- Sealed lower housing of a 9.3 kg robotic mower; 30,000 a year; splashed from all sides.
- Datum: ground under the rear axle, nose toward −x, z up, mm.
- Lid closes it at z 140.
- Two wheel gearmotors: 42 diameter, 113 long, axis x 0, z 110, outer faces y ±124, each bolted to a 66 x 53 flange that seals on the tub with an O-ring and takes four 4.2 screws, 54 x 34 apart. Wheels at y ±163 carry 155 N each.
- Cutter tube: 70 diameter, vertical at x −190, with a 78 x 4 wiper. Its guide stands at z 87.
- Casters: 8 mm stems in 12 x 8 bushes at x −330, y ±80; 20 trail, 300 N. A cap with a 17 x 2 O-ring closes each tower from above; its two 2.9 screws stand 16 before and behind the stem, on bosses at z 108.
- Battery: 76 x 120 x 40, centre x 42, loaded from below, underside z 40. Its hatch has four 4.2 screws, at x 17 and 67, y ±75.5. Its socket, 20 x 12, passes through the floor at (66, −40) and is screwed down at z 93.
- Shell buffers, M5: (−250, ±139) and (105, ±108), z 140.
- Boards at z 94: 86 x 200 at x −75, 20 x 92 at −345, 58 x 72 at −296.
- Rocker switch: cut-out 30.2 x 22 at (42, −90), panel 2 at most.

So many mounting points in one watertight piece call for a moulding. Glass-filled polypropylene is stiff and takes thread-forming screws. The tub is 452 x 220 at the rim, with 3.5 mm walls that lean 1.5 degrees. It parts under a 13 mm flange that carries the lid screws. A side slide on each flank forms a motor seat.

Each gearmotor is screwed at its outer face and lies in a saddle at y ±45, so the wheel load doesn't hang on the side wall alone.

The caster shock puts 300 × 20 / 10 = 600 N on each bush, whose centres are 10 mm apart. Ribs therefore tie each tower to its twin, the side wall and the floor's ribs.

The battery bay hangs below the floor and opens downward, so the pack is changed with the lid shut. But the opening for its socket leaves a gap of 1 mm all round, so the boards aren't sealed while the hatch is off: the mower must be wiped dry first, and the pack changed under cover. Tall bosses on the floor are cored from underneath, and those of the hatch screws from inside, to keep the plastic even. The floor is thinned to 2 mm at the switch, so that its catches reach.

The model, in FreeCAD:

```python
"""Chassis tub."""

import math
import FreeCAD as App
import Part
from FreeCAD import Vector


def oblong(length, width, r, x=0.0, y=0.0):
    """The corners (x, y, radius) of a rounded rectangle."""
    return [(x + a * length / 2, y + b * width / 2, r) for a, b in ((-1, -1), (1, -1), (1, 1), (-1, 1))]


DRAFT, SLIGHT = (math.tan(math.radians(angle)) for angle in (1, 0.55))  # mould draft of the casters' wells and the cores under tall bosses; of the bay, ribs, bosses and bores
COVE, LID_COVE = 1.2, 1.8  # inside corners of the mouldings, about half a wall
MOUNTS = [(-250, 139), (105, 108)]
EAR_R = 11
BOSS = {2.2: 5, 2.9: 6.2, 3.5: 7.4, 4.2: 8.6}
PILOT = {2.2: 1.75, 2.9: 2.3, 3.5: 2.8, 4.2: 3.35}
GLAND = 1.5
TUB_NOSE, TUB_TAIL, TUB_HALF, FLOOR_Z, RIM_Z, TUB_WALL, FLANGE_W, TUB_DRAFT = -362, 90, 110, 82, 140, 3.5, 13, 0.026
TUB_PLAN = [(TUB_NOSE, -TUB_HALF, 40), (TUB_TAIL, -TUB_HALF, 35), (TUB_TAIL, TUB_HALF, 35), (TUB_NOSE, TUB_HALF, 40)]
FLOOR_TOP = FLOOR_Z + TUB_WALL
LID_SCREWS = [(TUB_NOSE - 7.5, 32), *((x, TUB_HALF + 7.5) for x in (-310, -215, -130, -48, 48)), (TUB_TAIL + 7.5, 45)]
BAY_X, BAY_L, BAY_W, BAY_Z, BAY_WALL = 42, 82, 126, 40, 2.8
BAY_PLAN, HATCH_SCREWS = oblong(BAY_L, BAY_W, 7, BAY_X), [(BAY_X + s * 25, BAY_W / 2 + 12.5) for s in (-1, 1)]
HATCH_LIP = 14
BATTERY = (76, 120, 40)
INLET_AT = (66, -40)
INLET_PLAN = oblong(20, 12, 3)
INLET_Z = 93
INLET_SCREW = 11.5
SWITCH_AT = (42, -90)
SWITCH_HOLE = (30.2, 22)
SWITCH_PANEL = 2
BOARD_Z = 94
MAIN_X = -75
MAIN_SCREWS = [(MAIN_X + a * 38, y) for a in (-1, 1) for y in (-95, 95)] + [(MAIN_X - 38, -28), (MAIN_X + 38, 0), (MAIN_X - 38, 28)]
SENSOR_X = -345
SENSOR_SCREW = 40
HALL_SCREW = 16
VISION_X = -296
VISION_SCREWS = [(a * 25, b * 32) for a in (-1, 1) for b in (-1, 1)]
AXLE_Z = 110
MOTOR_D = 42
SEAT_Y = 124
SEAT_SCREWS = [(a * 27, b * 17) for a in (-1, 1) for b in (-1, 1)]
SADDLE_Y = 45
CLAMP_X = 28
CLAMP_Z = AXLE_Z - 1
CASTER_AT = (-330, 80)
BUSH_D = 12
BUSH_L = 8
TOWER_Z = 106
TOWER_D = 17
WELL_D = 19
BUSH_Z = FLOOR_Z + 6
CAP_FOOT_Z = 108
GLAND_FOOT = 101.5  # of the O-ring's seat between tower and cap
LEAD_IN, LEAD_IN_L, LEAD_IN_R, CAP_LAND = 18, 1.8, 0.5, 0.7  # the tower's top and the cap's mouth ease the ring's 0.5 of squeeze in, as ISO 3601-2 asks
CAP_MOUTH_Z = GLAND_FOOT - CAP_LAND - LEAD_IN_L
CUTTER_X = -190
GUIDE_Z = 87
GUIDE_TOP = 99
GUIDE_EARS = (20, 160, 230, 310)
GUIDE_EAR_R = 64
WIPER_H = 4
CUP_D = 70


def tan(degrees):
    return math.tan(math.radians(degrees))


def polar(r, degrees, x=0.0, y=0.0):
    return x + r * math.cos(math.radians(degrees)), y + r * math.sin(math.radians(degrees))


def both(half):
    """A whole plan from its right half."""
    return list(half) + [(p[0], -p[1], *p[2:]) for p in reversed(half) if p[1]]


def outline(plan, grow=0.0, z=0.0):
    """The closed outline through corners (x, y, radius), grown outward, at height z."""
    spots = [Vector(p[0], p[1], z) for p in plan]
    way = math.copysign(1, sum(a.x * b.y - b.x * a.y for a, b in zip(spots, spots[1:] + spots[:1])))
    corners = []
    for k, spot in enumerate(spots):
        a, b = (spot - spots[k - 1]).normalize(), (spots[(k + 1) % len(spots)] - spot).normalize()
        turn = math.atan2(a.cross(b).z, a.dot(b))
        p = spot + Vector(a.y + b.y, -a.x - b.x, 0).normalize() * (way * grow / math.cos(turn / 2))
        r = max(plan[k][2] + grow * way * math.copysign(1, turn), 0.3) if plan[k][2:] and plan[k][2] else 0
        run = r * abs(math.tan(turn / 2))
        corners.append((p - a * run, p + (b - a).normalize() * (r / math.cos(turn / 2) - r), p + b * run, r))
    edges = []
    for k, (start, middle, end, r) in enumerate(corners):
        if r:
            edges.append(Part.Arc(start, middle, end).toShape())
        edges.append(Part.LineSegment(end, corners[(k + 1) % len(corners)][0]).toShape())
    return Part.Wire(edges)


def prism(plan, z0, z1, grow=0.0, draft=0.0):
    """A plan raised from z0 to z1; it narrows by draft for each mm on the way."""
    if not draft:
        return Part.Face(outline(plan, grow, z0)).extrude(Vector(0, 0, z1 - z0))
    return Part.makeLoft([outline(plan, grow, z0), outline(plan, grow - draft * abs(z1 - z0), z1)], True, True)


def upright(shape):
    """A shape drawn in plan, stood up so that its y becomes z and its z becomes -y."""
    return shape.rotated(Vector(0, 0, 0), Vector(1, 0, 0), 90)


def peg(d, z0, z1, at=(0, 0), draft=DRAFT):
    """A round boss or hole, d across at z0, that narrows by draft toward z1."""
    base, way, length = Vector(at[0], at[1], z0), Vector(0, 0, math.copysign(1, z1 - z0)), abs(z1 - z0)
    if not draft:
        return Part.makeCylinder(d / 2, length, base, way)
    return Part.makeCone(d / 2, d / 2 - draft * length, length, base, way)


def rod(d, z0, z1, at=(0, 0)):
    return peg(d, z0, z1, at, 0)


def peg_y(d, y0, y1, at=(0, 0), draft=DRAFT):
    return upright(peg(d, -y0, -y1, at, draft))


def boss(screw, z0, z1, at):
    """A boss for a thread-forming screw, from the wall at z0 to its face at z1."""
    return peg(BOSS[screw], z1, z0, at, -SLIGHT)


def pilot(screw, z0, z1, at):
    """Its cored hole, from the boss's face at z0."""
    return peg(PILOT[screw], z0, z1, at, SLIGHT)


def rib(a, b, t, z0, z1):
    """A drafted rib from a to b in plan, t thick at z0."""
    n = Vector(b[1] - a[1], a[0] - b[0], 0).normalize() * (t / 2)
    return prism([(p[0] + s * n.x, p[1] + s * n.y) for p, s in ((a, 1), (b, 1), (b, -1), (a, -1))], z0, z1, 0, SLIGHT)


def section(profile):
    """The face of a turned shape, from (radius, z) or (radius, z, corner radius)."""
    return upright(Part.Face(outline(profile)))


def across(profile, y0, y1):
    """A side profile (x, z) drawn from y0 to y1."""
    return upright(prism(profile, -y0, -y1))


def cut(part, *tools):
    return part.cut(list(tools)).removeSplitter()


def join(part, *features):
    return part.fuse(list(features)).removeSplitter()


def pair(shape):
    """A shape and its twin on the other side, half a turn round the z axis."""
    return [shape, shape.rotated(Vector(0, 0, 0), Vector(0, 0, 1), 180)]


def point_on(edge, u):
    """The point at the fraction u of an edge."""
    return edge.valueAt(edge.FirstParameter + u * (edge.LastParameter - edge.FirstParameter))


def edges_at(shape, z):
    return [e for e in shape.Edges if all(abs(point_on(e, u).z - z) < 0.001 for u in (0, 0.5, 1))]


def round_at(solid, z, r):
    """The solid with its edges at height z rounded."""
    return solid.makeFillet(r, edges_at(solid, z))


def rooted(wall, plate, z, r):
    """A wall joined to the face of a plate at height z, with a fillet round its root."""
    whole, rim = join(wall, plate), edges_at(plate, z)
    return whole.makeFillet(r, [e for e in edges_at(whole, z) if min(edge.distToShape(Part.Vertex(point_on(e, 0.5)))[0] for edge in rim) > 0.01])


def tub_body(depth, top=RIM_Z):
    return prism(TUB_PLAN, top, FLOOR_Z + depth, (top - RIM_Z) * TUB_DRAFT - depth, TUB_DRAFT)


def guide_ears():
    return [polar(GUIDE_EAR_R, angle, CUTTER_X) for angle in GUIDE_EARS]


def cap_screws():
    return both([(CASTER_AT[0] + s * HALL_SCREW, CASTER_AT[1]) for s in (-1, 1)])


def clamp_screws():
    return both([(s * CLAMP_X, SADDLE_Y) for s in (-1, 1)])


def socket_screws():
    return [(INLET_AT[0], INLET_AT[1] + s * INLET_SCREW) for s in (-1, 1)]


def board_screws():
    return MAIN_SCREWS + both([(SENSOR_X, SENSOR_SCREW)]) + [(VISION_X + x, y) for x, y in VISION_SCREWS]


def caster_tower(root):
    """The O-ring slides over a rounded lead-in at its top, and lies on a shoulder that centres the cap."""
    r, shoulder, well, seat, roof = TOWER_D / 2, TOWER_D / 2 + GLAND - 0.1, WELL_D / 2 + TUB_WALL + 0.3, GLAND_FOOT - 0.1, BUSH_Z + TUB_WALL
    top = [(0, TOWER_Z), (r - LEAD_IN_L * tan(LEAD_IN), TOWER_Z, LEAD_IN_R), (r, TOWER_Z - LEAD_IN_L, LEAD_IN_R), (r + 0.03, seat)]
    profile = [*top, (shoulder, seat), (shoulder + (seat - roof) * SLIGHT, roof, COVE), (well, roof), (well + (roof - root) * SLIGHT, root), (0, root)]
    return section(profile).revolve(Vector(0, 0, 0), Vector(0, 0, 1), 360)


cutter, axle, wall_y, root = (CUTTER_X, 0), (0, AXLE_Z), TUB_HALF - 2.2, FLOOR_Z + 1.5
tub = rooted(round_at(tub_body(0), FLOOR_Z, 3), prism(TUB_PLAN, RIM_Z - 3, RIM_Z, FLANGE_W), RIM_Z - 3, LID_COVE)
for x, y in both(MOUNTS):  # ears for the shell's buffers, each on two gussets
    inward = Vector(0, -y, 0) if x < 0 else Vector(TUB_TAIL - 35 - x, math.copysign(TUB_HALF - 35, y) - y, 0)
    angle = math.degrees(math.atan2(inward.y, inward.x))
    ear = [prism([(-EAR_R, -EAR_R, EAR_R - 0.5), (28, -EAR_R), (28, EAR_R), (-EAR_R, EAR_R, EAR_R - 0.5)], RIM_Z - 3, RIM_Z)]
    ear += [rib((0, s), (31, s), 2.6, RIM_Z - 2, RIM_Z - 22).common(across([(0, RIM_Z), (0, RIM_Z - 4), (32, RIM_Z - 26), (32, RIM_Z)], -15, 15)) for s in (-8.5, 8.5)]
    tub = join(tub, *(s.rotated(Vector(0, 0, 0), Vector(0, 0, 1), angle).translated(Vector(x, y, 0)) for s in ear))
tub = join(tub, *(boss(4.2, RIM_Z - 1, RIM_Z - 14, at) for at in both(LID_SCREWS)))
# motor seats on the side walls
seat = [peg_y(MOTOR_D + 9.4, wall_y, SEAT_Y, axle, SLIGHT)] + [peg_y(BOSS[4.2] + 0.4, wall_y, SEAT_Y, (x, AXLE_Z + z), SLIGHT) for x, z in SEAT_SCREWS]
seat += [upright(rib((x * 0.72, AXLE_Z + z * 0.72), (x, AXLE_Z + z), 2.6, -wall_y, 1 - SEAT_Y)) for x, z in SEAT_SCREWS]
tub = join(tub, *(s for feature in seat for s in pair(feature)))
# battery bay, open to the underside
tub = join(tub, rooted(prism(BAY_PLAN, BAY_Z, root, BAY_WALL, -SLIGHT), prism(BAY_PLAN, FLOOR_Z, root, BAY_WALL + COVE + 0.6), FLOOR_Z, COVE))
for x, y in both(HATCH_SCREWS):
    tub = join(tub, peg(10, BAY_Z, root, (x, y), -SLIGHT), rib((x, y), (x, math.copysign(BAY_W / 2 + 1, y)), 2.8, root, BAY_Z + 1))
tub = cut(tub, round_at(prism(BAY_PLAN, BAY_Z, FLOOR_Z, 0, SLIGHT), FLOOR_Z, COVE))
for s, step in ((-1, -30), (-1, 30), (1, -30), (1, 30)):  # ribs that guide the pack onto its socket
    tub = join(tub,
               rib((BAY_X + s * (BATTERY[0] / 2 + 0.3), step), (BAY_X + s * (BAY_L / 2 + 1), step), 2.4, root, BAY_Z + HATCH_LIP + 1),
               rib((BAY_X + step / 2, s * (BATTERY[1] / 2 + 0.3)), (BAY_X + step / 2, s * (BAY_W / 2 + 1)), 2.4, root, BAY_Z + HATCH_LIP + 1))
tub = cut(tub, round_at(tub_body(TUB_WALL, RIM_Z + 1), FLOOR_TOP, COVE))
# floor: ribs, wiper seat, caster towers, motor saddles and bosses
ribs = [((x, -TUB_HALF + 3), (x, TUB_HALF - 3)) for x in (-258, -122)] + [((TUB_NOSE + 60, y), (TUB_TAIL - 3, y)) for y in (-58, 58)]
ribs += [(a, (a[0], math.copysign(TUB_HALF - 3, a[1]))) for a in both([CASTER_AT])] + [(a, (-258, math.copysign(58, a[1]))) for a in both([CASTER_AT])] + [tuple(both([CASTER_AT]))]
tub = join(tub, *(rib(a, b, 2.2, root, FLOOR_TOP + 3) for a, b in ribs))
tub = join(tub, rod(CUP_D + 14, root, GUIDE_Z, cutter), *(caster_tower(root).translated(Vector(x, y, 0)) for x, y in both([CASTER_AT])))
for x, y in both([CASTER_AT]):  # ties and gussets
    tub = join(tub, rib((x - HALL_SCREW, y), (x + HALL_SCREW, y), 2.6, root, CAP_MOUTH_Z - 0.5), rib((x, y - 13), (x, y + 13), 2.6, root, CAP_MOUTH_Z - 0.5))
tub = join(tub, *(rib((-CLAMP_X, y), (CLAMP_X, y), 2.6, root, CLAMP_Z - 3).cut(peg_y(MOTOR_D, y - 3, y + 3, axle, 0)) for y in (-SADDLE_Y, SADDLE_Y)))
bosses = [(2.9, BOARD_Z, board_screws()), (2.9, CAP_FOOT_Z, cap_screws()), (4.2, GUIDE_TOP - 3, guide_ears()), (3.5, CLAMP_Z, clamp_screws()), (2.9, INLET_Z, socket_screws())]
tub = join(tub, *(boss(screw, root, top, at) for screw, top, spots in bosses for at in spots))
tub = cut(tub, *(pilot(screw, top, max(top - 13, FLOOR_TOP - 1), at) for screw, top, spots in bosses for at in spots))
tub = cut(tub, *(peg(BOSS[screw] / 2, FLOOR_Z, top - 15, at) for screw, top, spots in bosses for at in spots if top > FLOOR_Z + 20))
tub = cut(tub, *(pilot(4.2, RIM_Z, RIM_Z - 12, at) for at in both(LID_SCREWS)), *(rod(5.5, RIM_Z - 5, RIM_Z, at) for at in both(MOUNTS)))
tub = cut(tub, *(hole for at in both(HATCH_SCREWS) for hole in (pilot(4.2, BAY_Z, BAY_Z + 13, at), peg(6, FLOOR_TOP + 4, BAY_Z + 15, at, SLIGHT))))
tub = cut(tub, *pair(peg_y(MOTOR_D + 0.3, TUB_HALF - 8, SEAT_Y, axle, -SLIGHT)), *(s for x, z in SEAT_SCREWS for s in pair(peg_y(PILOT[4.2], SEAT_Y, TUB_HALF - 1.5, (x, AXLE_Z + z), SLIGHT))))
for at in both([CASTER_AT]):
    tub = cut(tub, peg(WELL_D, FLOOR_Z, BUSH_Z, at), rod(BUSH_D - 0.08, BUSH_Z, BUSH_Z + BUSH_L, at), rod(BUSH_D - 0.08, TOWER_Z - BUSH_L, TOWER_Z, at), peg(BUSH_D - 1, TOWER_Z, BUSH_Z, at, SLIGHT))
tub = cut(tub, prism(oblong(*SWITCH_HOLE, 0, *SWITCH_AT), FLOOR_Z, FLOOR_TOP), prism(oblong(SWITCH_HOLE[0] + 5, SWITCH_HOLE[1] + 3, 1, *SWITCH_AT), FLOOR_Z + SWITCH_PANEL, FLOOR_TOP))
tub = cut(tub, rod(CUP_D + 8, GUIDE_Z - WIPER_H, GUIDE_Z, cutter), rod(CUP_D + 3, FLOOR_Z, GUIDE_Z, cutter), prism(INLET_PLAN, FLOOR_Z, FLOOR_TOP, 1).translated(Vector(INLET_AT[0], INLET_AT[1], 0)))

result = tub
Part.show(result)
```
